- Hinges the floating brush head of a robot vacuum cleaner to its chassis, one on each side.
- Datum: the hinge axis where it crosses the chassis's fixing hole; x points outward along the axis.
- The chassis offers a flat seat 1.8 mm below the axis, a pilot hole for a 2.6 mm screw at x = 0, and a locating peg 2.1 mm thick and 2.5 mm high at x = −5.2.
- The head's ABS arm spans x = 4.7 to 8.2 and has a 3.84 mm bore on the axis.
- The head swings from −0.9° to +4.5°, thousands of times a year, without grease.
- If the head snags, the wheels can pull with 24 N, possibly all on one side.
- It must go in from the inner side of the arm.
- 100,000 a year, left and right together.

One piece fits both sides, because turning it by 180° about its screw makes it serve the other arm. It is a block 3.6 mm thick with a round stub on its middle plane. The mould parts in that plane and needs no slide.

The stub is 3.56 mm thick, which leaves 0.28 mm in the arm's bore for a free swing. It stands 4.1 mm out of the block, so it passes right through the arm, and its chamfered tip finds the bore. With all 24 N on one stub, acting 1.95 mm from the block, the stress is 47 N mm / 4.4 mm³ = 11 MPa. Acetal carries that easily and slides dry on ABS.

One screw through a 2.8 mm hole holds the block down. The peg in a 2.2 mm hole stops it turning. The block ends 0.2 mm short of the arm.

CAD program (build123d, mm):

```python
"""Head pivot. Its origin is its screw, on the axis of its stub; alike on both sides."""

from build123d import *

DRAFT = 0.6
SIDES = (1, -1)
HEAD_ARM = (47.2, 50.7)
PIVOT_D, PIVOT_SCREW, PIVOT_PEG = 3.6, 42.5, 37.3
CLEAR = {2.2: 2.4, 2.6: 2.8, 2.9: 3.2}


def disc(r, *spots):
    with BuildSketch() as s:
        with Locations(*(spots or [(0, 0)])):
            Circle(r)
    return s.sketch


def blend(sketch, r, *corners):
    """Rounds the corners that lie nearest to these spots."""
    face = sketch.face()
    return Sketch([face.fillet_2d(r, [face.vertices().sort_by_distance((*c, 0))[0] for c in corners])])


def poly(*points):
    """A polygon; a third number rounds that corner."""
    face = Face(Wire.make_polygon([p[:2] for p in points]))
    sketch = Sketch([face if face.normal_at().Z > 0 else Face(Wire.make_polygon([p[:2] for p in points[::-1]]))])
    for p in points:
        if len(p) > 2 and p[2]:
            sketch = blend(sketch, p[2], p[:2])
    return sketch


def rect(x0, x1, y0, y1, r=0):
    return poly((x0, y0, r), (x1, y0, r), (x1, y1, r), (x0, y1, r))


def prism(sketch, z0, z1, draft=DRAFT):
    """The sketch extruded from z0 to z1, narrowing toward z1 by the draft."""
    solids = []
    for face in sketch.faces():
        solid = Solid.extrude(Pos(0, 0, z0) * face, (0, 0, z1 - z0))
        if draft:
            walls = [f for f in solid.faces() if abs(f.normal_at().Z) < 0.01]
            solid = solid.draft(walls, Plane((0, 0, z0), z_dir=(0, 0, z1 - z0)), draft)
        solids.append(solid)
    return solids[0] if len(solids) == 1 else Part(solids)


def turned(*profile):
    """A profile (r, z) revolved about z."""
    return Solid.revolve((Plane.XZ * poly(*profile)).face(), 360, Axis.Z)


def pad(sketch, z0, z1, draft=DRAFT, on=Plane.XY):
    add(on * prism(sketch, z0, z1, draft))


def pocket(sketch, z0, z1, draft=DRAFT, on=Plane.XY):
    add(on * prism(sketch, z0, z1, draft), mode=Mode.SUBTRACT)


def holes(d, spots, z0, z1, on=Plane.XY):
    pocket(disc(d / 2, *spots), z0, z1, 0, on)


face = HEAD_ARM[0] - 0.2 - PIVOT_SCREW
with BuildPart() as p:
    for s in SIDES:
        pad(rect(PIVOT_PEG - PIVOT_SCREW - 2.4, face, -3.5, 3.5, 1), 0, s * PIVOT_D / 2, 1)
    add(Plane.YZ * turned((0, face - 1), (PIVOT_D / 2 - 0.02, face - 1), (PIVOT_D / 2 - 0.02, face + 3.7), (PIVOT_D / 2 - 0.4, face + 4.1), (0, face + 4.1)))
    holes(CLEAR[2.6], [(0, 0)], -PIVOT_D, PIVOT_D)
    holes(2.2, [(PIVOT_PEG - PIVOT_SCREW, 0)], -PIVOT_D, PIVOT_D)

result = p.part
```
